- Tilting carrier of a welding table, ±65°. Datum: where tilt axis (y) and turn axis (z) cross.
- Tilt reducer: face at y = −205 mm, 118 mm register 2 mm high. Eight M10 threads on a 92 mm circle, four above and four below, all at least 35 mm from the level mid-plane; on the same circle, at x = −46 and z = 0, a slot for an 8 mm pin. Grease enters by its open middle, 38 mm wide.
- Far end, y = 207: a 50 mm trunnion pressed in 22 mm, with cables through its bore.
- Turn reducer: seat at z = 24, 130 mm pilot 26 deep, twelve M6 on a 147 mm circle. Its motor's flange lies 40 mm below: 110 mm pilot, four M8 on a 145 mm circle. Grease drains from the room between the two.
- Brush holder: M6 at (±42, 108), z = 24.
- A disc turns above, its underside at z = 92.
- Loads: 2.8 kN with work; 1,029 N·m peak on either axis. Spatter.
- 200 a year.

The part is a flat deck with a flange at one end and a boss at the other. It is sand-cast flat in ductile iron, which takes reversing peaks better than grey iron, and milled from four sides.

The deck is 40 mm thick between its milled seats, because the turn reducer and its motor need exactly that distance. Both pilots are bored on one axis.

The tilt screws sit above and below the deck, so a straight driver passes over and under it. A window behind the flange gives their heads room, and their seats are milled.

That window leaves two rails, about 28 mm wide, for the whole tilt torque. They stay as cast, 45 mm high. At 1,029 N·m each carries 8.2 kN over 72 mm of free length: 298 N·m on 9,450 mm³, or about 32 MPa before the notch effect at the window's corners.

A second window, ahead of the trunnion, lets the cables out of its bore. Drilled ways with plugs bring grease to the tilt reducer and drain the turn reducer.

The model, in CadQuery:

```python
"""Cradle."""

import math
import cadquery as cq

STOCK, DRAFT, LEAD = 2.5, 1.2, 0.8  # castings: machining stock, degrees of draft; lead-in of a seat
CLEAR = {8: 9, 10: 11}  # ISO 273 clearance holes


def polar(r, angle):
    return r * math.cos(math.radians(angle)), r * math.sin(math.radians(angle))


def bolt_circle(pcd, count, start=0):
    return [polar(pcd / 2, start + k * 360 / count) for k in range(count)]


def rounded(x0, y0, x1, y1, z0, z1, radius):
    """A block with rounded upright edges."""
    block = cq.Workplane("XY").box(x1 - x0, y1 - y0, z1 - z0, centered=False)
    return block.edges("|Z").fillet(radius).translate((x0, y0, z0))


def holes(plane, origin, points, d, depth):
    """Drills against the normal of a work plane; a negative depth goes along it."""
    return cq.Workplane(plane, origin=origin).pushPoints(points).circle(d / 2).extrude(-depth)


PORT_D, PORT_THREAD, MARK_D = 6.8, 14, 3
LIGHT_PRESS = 0.02
PIN_D, PIN_SEAT = 8, 12  # seat: how deep it is pressed in
TRUNNION_D = 50
MOTOR_PILOT, MOTOR_PCD = 110, 145
REDUCER_PILOT, REDUCER_PCD, REDUCER_DEPTH = 130, 147, 26
CARRIER_D, OUT_PCD = 118, 92
OUT_ANGLES = [group + 26 * k for group in (51, 231) for k in range(4)]  # two cranks, with the screws in two groups between them
REGISTER = 2
BULKHEAD = 40

OUTLET_DEPTH = 31
CRADLE_FACE, CRADLE_GRIP, CRADLE_END, TURN_SEAT_Z, CRADLE_HALF = -205, 20, 207, 24, 86
CRADLE_FLANGE, CRADLE_BOSS, SCREW_WINDOW = 148, 88, (46, -110)  # window: half its width, its far end
TURN_BACK_Z = TURN_SEAT_Z - BULKHEAD
TRUNNION_GRIP = 22
BRUSH_Y = 108
BRUSH_BOLTS = [(-42, BRUSH_Y), (42, BRUSH_Y)]
GREASE_WAY_X = 14
TILT_SCREW_Z = 27  # milled from above and from below, as far as this height

# body, drafted both ways from the parting
corners = [(CRADLE_HALF, 96), (52, 200), (-52, 200), (-CRADLE_HALF, 96), (-CRADLE_HALF, -96), (-72, -200), (72, -200), (CRADLE_HALF, -96)]
plan = (
    cq.Sketch()
    .polygon(corners + corners[:1])
    .vertices(">Y").fillet(8)
    .reset()
    .vertices("<Y").fillet(6)
    .reset()
    .vertices(cq.selectors.BoxSelector((-90, -97, -1), (90, 97, 1))).fillet(40)
    .reset()
)
upper = cq.Workplane("XY").placeSketch(plan).extrude(TURN_SEAT_Z + STOCK, taper=DRAFT)
lower = cq.Workplane("XY").placeSketch(plan).extrude(STOCK - TURN_BACK_Z, taper=DRAFT).mirror("XY")

# flange and boss, each with a drafted inner face
lean = 100 * math.tan(math.radians(DRAFT))
flange_y, flange_back = CRADLE_FACE - REGISTER, CRADLE_FACE + CRADLE_GRIP + STOCK + 1.5
boss_y = CRADLE_END - TRUNNION_GRIP - 3
flange = (
    cq.Workplane("YZ")
    .polyline([(flange_y, -100), (flange_back - lean, -100), (flange_back, 0), (flange_back - lean, 100), (flange_y, 100)])
    .close()
    .extrude(100, both=True)
    .intersect(cq.Workplane("XZ", origin=(0, flange_y - 1, 0)).circle(CRADLE_FLANGE / 2).extrude(-40))
)
boss = (
    cq.Workplane("YZ")
    .polyline([(CRADLE_END, -100), (CRADLE_END, 100), (boss_y + lean, 100), (boss_y, 0), (boss_y + lean, -100)])
    .close()
    .extrude(100, both=True)
    .intersect(cq.Workplane("XZ", origin=(0, boss_y - 1, 0)).circle(CRADLE_BOSS / 2).extrude(-40))
)
cradle = upper.union(lower).union(flange).union(boss)

cradle = cradle.cut(rounded(-SCREW_WINDOW[0], CRADLE_FACE + CRADLE_GRIP + STOCK, *SCREW_WINDOW, -80, 80, 8))  # window for the screws
cradle = cradle.cut(rounded(-36, 128, 36, CRADLE_END - TRUNNION_GRIP - 2, -80, 80, 8))  # window for the cables

# deck and face of the motor
cradle = cradle.cut(rounded(-110, -100, 110, 130, TURN_SEAT_Z, TURN_SEAT_Z + 5, 10))
cradle = cradle.cut(holes("XY", (0, 0, TURN_BACK_Z), [(0, 0)], 176, 5))

# faces under the tilt screws
screw_y = CRADLE_FACE + CRADLE_GRIP
screw_face = rounded(-48, screw_y, 48, screw_y + 28, TILT_SCREW_Z, TILT_SCREW_Z + CRADLE_FLANGE / 2, 8)
cradle = cradle.cut(screw_face).cut(screw_face.mirror("XY"))

# pilots of the reducer and of the motor
r, m, step = REDUCER_PILOT / 2, MOTOR_PILOT / 2, TURN_SEAT_Z - REDUCER_DEPTH
pilots = (
    cq.Workplane("XZ")
    .polyline([
        (0, TURN_SEAT_Z), (r + LEAD, TURN_SEAT_Z), (r, TURN_SEAT_Z - LEAD), (r, step),
        (m, step), (m, TURN_BACK_Z + LEAD), (m + LEAD, TURN_BACK_Z), (0, TURN_BACK_Z),
    ])
    .close()
    .revolve(360, (0, 0), (0, 1))
)
cradle = cradle.cut(pilots)

# reducer, motor and brush screws
cradle = cradle.cut(holes("XY", (0, 0, TURN_SEAT_Z), bolt_circle(REDUCER_PCD, 12), 6, 13))
cradle = cradle.cut(holes("XY", (0, 0, TURN_BACK_Z), bolt_circle(MOTOR_PCD, 4, 45), 8, -15))
cradle = cradle.cut(holes("XY", (0, 0, TURN_SEAT_Z), BRUSH_BOLTS, 6, 13))

# register of the tilt reducer
r = CARRIER_D / 2
register = (
    cq.Workplane("XY")
    .polyline([(0, flange_y), (r + 0.5, flange_y), (r, flange_y + 0.5), (r, CRADLE_FACE), (0, CRADLE_FACE)])
    .close()
    .revolve(360, (0, 0), (0, 1))
)
cradle = cradle.cut(register)

# tilt screws, link pin and grease way
face = (0, CRADLE_FACE, 0)
cradle = cradle.cut(holes("XZ", face, [polar(OUT_PCD / 2, angle) for angle in OUT_ANGLES], CLEAR[10], CRADLE_GRIP))  # a straight driver passes over and under the deck
cradle = cradle.cut(holes("XZ", face, [(-OUT_PCD / 2, 0)], PIN_D - LIGHT_PRESS, PIN_SEAT + 1))
cradle = cradle.cut(holes("XZ", face, [(GREASE_WAY_X, 0)], CLEAR[8], 15))

# seat of the trunnion
r = TRUNNION_D / 2
seat = (
    cq.Workplane("XY")
    .polyline([(0, CRADLE_END), (r + LEAD, CRADLE_END), (r, CRADLE_END - LEAD), (r, boss_y), (0, boss_y)])
    .close()
    .revolve(360, (0, 0), (0, 1))
)
cradle = cradle.cut(seat)

# grease inlet of the tilt reducer, grease outlet of the turn reducer: drilled ways, tapped at the mouth for an M8 plug
for origin, depth in (
    ((CRADLE_FLANGE / 2 + 0.3, CRADLE_FACE + CRADLE_GRIP / 2, 0), CRADLE_FLANGE / 2 - GREASE_WAY_X),
    ((CRADLE_HALF, 0, TURN_SEAT_Z - OUTLET_DEPTH), 32),
):
    cradle = cradle.cut(holes("YZ", origin, [(0, 0)], PORT_D, depth))
    cradle = cradle.cut(holes("YZ", origin, [(0, 0)], 8, PORT_THREAD))

# zero marks, which take the mastering gauge when an axis stands at its zero
for origin in ((-CRADLE_FLANGE / 2, CRADLE_FACE + 3, 0), (-CRADLE_HALF, 0, TURN_SEAT_Z - 6)):
    cradle = cradle.cut(holes("YZ", origin, [(0, 0)], MARK_D, -3))

result = cradle
```
